The lever is the tray's handle: it drives a server drive into its connector (25 N), locks it and draws it out 4 mm or more.

In mm: x from the tray's left side, y back from its front, z from mid-height.

- Pivot: 2 mm pin at x 5.8, y 6.6, in a knuckle of radius 3.3, z ±5.75. Front block at y 6.75.
- Bay, tray home: wall face at x −0.3 to −0.8, front edge at y 5.6; slot from y 6.6, 10 high, 3 deep.
- Open stop at 75°: a flat on the frame, 4.8 to 6.4 from the pin.
- Opening spring: coiled round the pivot; its leg pushes forward on the lever's back at x 8.6, y 3, z 2.8, with 41 N mm when shut.
- Latch: 10 high, rocks 16° on a 2 mm pin at x 65.2, y 1.5; return spring 4.2 diameter, 4.6 long, at y −3.1.
- Label: 6 wide, 11.6 high, 0.2 thick, glued to the front at x 4.1, z 0.
- Air passages behind: x 11 to 63, z ±4.9. Keep a quarter of the 76.5 × 15.4 front open.
- Room ahead when shut: to y −9.4.
- Tug at the grip: 50 N.
- V-0.

One moulding has to be handle, cam and air grille, so it is PBT-GF30 V0, which is stiff and strong at the small cam.

The claw reaches 8.5 mm from the pivot and the grip 57.9 mm, so 25 N takes 25 × 8.5 / 57.9 = 3.7 N by hand. The opening spring adds 41 / 57.9 = 0.7 N, which makes 4.4 N. The heel's lip swings back against the bay's edge and has moved the tray 5.1 mm at 75°. With 50 N on the claw, its neck of about 2 × 9 mm sees 26 MPa.

Honeycomb cells, 5 mm across flats with webs of 1 to 1.4 mm, open 31% of the front. They lie in the line of draw.

Ears above and below the knuckle take the pin. The grip ends at y −7; its pocket, open to the rear and right, holds the latch, and two ribs flank the spring and stop the latch. A tongue near the free end enters an air passage and lifts the closing lever level.

The part in CadQuery (millimetres):

```python
"""Lever."""

import cadquery as cq
from math import cos, radians, sin, tan

HEIGHT = 15.4
TOP = HEIGHT / 2
DRAFT = 0.5
EDGE_R = 0.3
CORNER_R = 0.5
PRESS, PLAY, PIN_PLAY = 0.02, 0.2, 0.15  # fits; a knurl on the latch pin holds it in its bore
BLOCK_X = (10.2, 67.5)
VENT_H = 9.8
PIVOT, EAR_R, EAR_Z = (5.8, 6.6), 3.8, 5.9
PIN_D = 2
PIN_HEAD_D = 3.8
PIN_HEAD_H = 0.5
KNUCKLE_R = 3.3
COLLAR_D = 2.8
CLAW_BACK = 150
STOP_PAD = (4.8, 6.4)
CLAW_R, CLAW_Y, CLAW_H = 8.5, 6.6, 9  # stands 2.7 out of the rail and catches the bay's edge from further out than the heel leaves it
LEVER_L, LEVER_T, LEVER_PARTING = 69.8, 6.6, 0.5
HEEL = [(0.4, 6.3), (0.2, 5.6), (1.8, 2), (0, 1.2), (0, 0)]  # its lip pushes the tray 5 out of a bay whose edge is 1 thick
GRIP_ROOT, GRIP_NOSE, GRIP_Y, GRIP_Z, GRIP_CROWN = (60.6, 68.8), (61.4, 66), -7, 6, 20
FIELD_X, FIELD_Z, FIELD_DEPTH, FIELD_RIM = (9.4, 60.4), 6.6, 0.7, 0.5
CELL_X, CELL_PITCH, CELL_COLUMNS = 13.8, (5.4, 6), 9
CELL_W, CELL_FLAT, CELL_H = 5.3, 2.9, 5
COMB_BACK = 3
POCKET_X, POCKET_Y, POCKET_Z = 62, -6, 5.3
STOP_T, STOP_Y = 1.2, -3  # ribs that flank the spring and stop the paddle
GUIDE_X, GUIDE_T, GUIDE_L, GUIDE_LEAD = 60.9, 1.2, 2.5, 1.1  # enters an air passage and lifts the closing lever level
PADDLE_X = (66.6, 68.4)
PADDLE_Y = -5.2
LATCH_PIVOT = (65.2, 1.5)
LATCH_SWING = 16
LATCH_PIN_L, LATCH_PIN_HEAD = 14.3, 3.2
SPRING_D = 4.2
LABEL, LABEL_X = (6, 11.6, 0.2), 4.1
FILM_R, FILM_GAP = 0.5, 0.3


def polar(centre, r, angle):
    return centre[0] + r * cos(radians(angle)), centre[1] + r * sin(radians(angle))


def across(y):
    """The workplane at y, with x and -z as its axes; it looks to the rear."""
    return cq.Workplane(cq.Plane(origin=(0, y, 0), xDir=(1, 0, 0), normal=(0, 1, 0)))


def drafted(y, depth, x, z, draft):
    """A block from y to the rear, between two limits in x and within +-z; a positive draft narrows it."""
    width, height = x[1] - x[0], 2 * z
    loss = 2 * depth * tan(radians(draft))
    return (
        across(y).center(sum(x) / 2, 0)
        .rect(width, height)
        .workplane(offset=depth).rect(width - loss, height - loss)
        .loft(ruled=True)
    )


def slab(points, z):
    """A polygon seen from above, extruded within +-z."""
    return cq.Workplane("XY").workplane(offset=-z).polyline(points).close().extrude(2 * z)


def cylinder(centre, d, floor, height):
    return cq.Workplane("XY", origin=(*centre, floor)).circle(d / 2).extrude(height)


def latch_pocket():
    """The latch's room in the grip, open to the rear and to the right."""
    return drafted(POCKET_Y, LEVER_T + 1 - POCKET_Y, (POCKET_X, LEVER_L + 2), POCKET_Z, -DRAFT)


def lever_bores():
    """The stepped bores of the pivot pin, from above, and of the latch pin, from below."""
    bores = cq.Workplane("XY")
    for d, floor in ((PIN_HEAD_D + 2 * PIN_PLAY, TOP - PIN_HEAD_H - PLAY), (COLLAR_D + PIN_PLAY, 0), (PIN_D + PIN_PLAY, -TOP)):
        bores = bores.union(cylinder(PIVOT, d, floor, TOP - floor))
    for d, depth in ((LATCH_PIN_HEAD + PLAY, PIN_HEAD_H), (PIN_D - PRESS, LATCH_PIN_L + PLAY)):
        bores = bores.union(cylinder(LATCH_PIVOT, d, -TOP, depth))
    return bores


bore = KNUCKLE_R + 0.25
wall_x = PIVOT[0] - bore

# Outline from above, trimmed to the outline from the side
lever = slab(
    [*HEEL, (GRIP_ROOT[0], 0), (GRIP_NOSE[0], GRIP_Y), (GRIP_NOSE[1], GRIP_Y), (GRIP_ROOT[1], 0), (LEVER_L - PLAY, 0),
     (LEVER_L, LEVER_PARTING), (BLOCK_X[1] - 2 * PLAY, LEVER_T), PIVOT, polar(PIVOT, EAR_R, 165)],
    TOP,
)
lever = (
    lever.edges("|Z")
    .filter(lambda e: any((e.Center() - cq.Vector(x, y, 0)).Length < 0.01 for x, y in HEEL[1:]))
    .fillet(CORNER_R)
)
lever = (
    lever.union(cylinder(PIVOT, 2 * EAR_R, -TOP, HEIGHT))
    .edges(cq.selectors.NearestToPointSelector((*polar(PIVOT, EAR_R, 0), 0)))
    .fillet(2 * EDGE_R)
)
rear = PIVOT[1] + EAR_R + 1
rear_z = TOP - rear * tan(radians(DRAFT))
side = (
    cq.Workplane("YZ")
    .moveTo(rear, -rear_z)
    .lineTo(rear, rear_z)
    .lineTo(LEVER_PARTING, TOP)
    .radiusArc((GRIP_Y, GRIP_Z), -GRIP_CROWN)
    .lineTo(GRIP_Y, -GRIP_Z)
    .radiusArc((LEVER_PARTING, -TOP), -GRIP_CROWN)
    .close()
    .extrude(LEVER_L)
)
lever = lever.intersect(side).faces("<Y").edges().fillet(CORNER_R)

# Hollow back between the ears, the wall round the knuckle, and the claw
lever = lever.cut(drafted(COMB_BACK, 2 * EAR_R, (wall_x, FIELD_X[1] - FIELD_RIM), EAR_Z, -DRAFT))
wall = slab(
    [(wall_x - 0.5, COMB_BACK - 0.5), (PIVOT[0], COMB_BACK - 0.5), PIVOT, (wall_x - 0.5, PIVOT[1])],
    EAR_Z + 0.5,
).cut(cylinder(PIVOT, 2 * bore, -TOP, HEIGHT))
lever = lever.union(wall)
lever = lever.cut(slab([PIVOT, polar(PIVOT, CLAW_R, 90), polar(PIVOT, CLAW_R, 175)], EAR_Z))
claw = slab(
    [(PIVOT[0] - CLAW_R, CLAW_Y), (0, CLAW_Y), (HEEL[1][0] + PLAY, HEEL[1][1]), (wall_x - 0.2, HEEL[1][1]), polar(PIVOT, bore + 0.3, CLAW_BACK + 5),
     *[polar(PIVOT, r, CLAW_BACK) for r in STOP_PAD], polar(PIVOT, CLAW_R, 165)],
    CLAW_H / 2,
)
lever = lever.union(claw)
root, nose = VENT_H / 2 - PIN_PLAY, LEVER_T + GUIDE_L
guide = (
    cq.Workplane("YZ", origin=(GUIDE_X - GUIDE_T / 2, 0, 0))
    .polyline([(LEVER_T, -root), (LEVER_T + 0.5, -root), (nose, GUIDE_LEAD - root),
               (nose, root - GUIDE_LEAD), (LEVER_T + 0.5, root), (LEVER_T, root)])
    .close()
    .extrude(GUIDE_T)
)
lever = lever.union(guide)

# Sunken honeycomb, and the label's recess
lever = lever.cut(drafted(0, FIELD_DEPTH, FIELD_X, FIELD_Z, DRAFT))
cells = [(CELL_X + i * CELL_PITCH[0], (j - i % 2 / 2) * CELL_PITCH[1])
         for i in range(-1, CELL_COLUMNS) for j in range(i % 2 - 1, 2)]
cell = [(CELL_W / 2, 0), (CELL_FLAT / 2, CELL_H / 2), (-CELL_FLAT / 2, CELL_H / 2),
        (-CELL_W / 2, 0), (-CELL_FLAT / 2, -CELL_H / 2), (CELL_FLAT / 2, -CELL_H / 2), (CELL_W / 2, 0)]
comb = (
    across(0)
    .placeSketch(cq.Sketch().push(cells).polygon(cell))
    .extrude(COMB_BACK, taper=DRAFT)
    .intersect(drafted(0, COMB_BACK, (FIELD_X[0] + FIELD_RIM, FIELD_X[1] - FIELD_RIM), FIELD_Z - FIELD_RIM, DRAFT))
)
lever = lever.cut(comb)
recess = (
    across(0).center(LABEL_X, 0)
    .rect(LABEL[0] + FILM_GAP, LABEL[1] + FILM_GAP)
    .extrude(LABEL[2])
    .edges("|Y").fillet(FILM_R)
)
lever = lever.cut(recess)

# Latch pocket with the paddle's stops, and the bores of both pins
lever = lever.cut(latch_pocket())
stop_x = polar(polar(LATCH_PIVOT, PADDLE_X[0] - LATCH_PIVOT[0], -LATCH_SWING), LATCH_PIVOT[1] - PADDLE_Y, -90 - LATCH_SWING)[0]
stop_z = (SPRING_D + STOP_T + 2 * PLAY) / 2
stops = (
    across(POCKET_Y).center((POCKET_X - 0.5 + stop_x) / 2, 0)
    .pushPoints([(0, -stop_z), (0, stop_z)])
    .rect(stop_x - POCKET_X + 0.5, STOP_T)
    .extrude(STOP_Y - POCKET_Y)
)
lever = lever.union(stops).cut(lever_bores())

result = lever
```
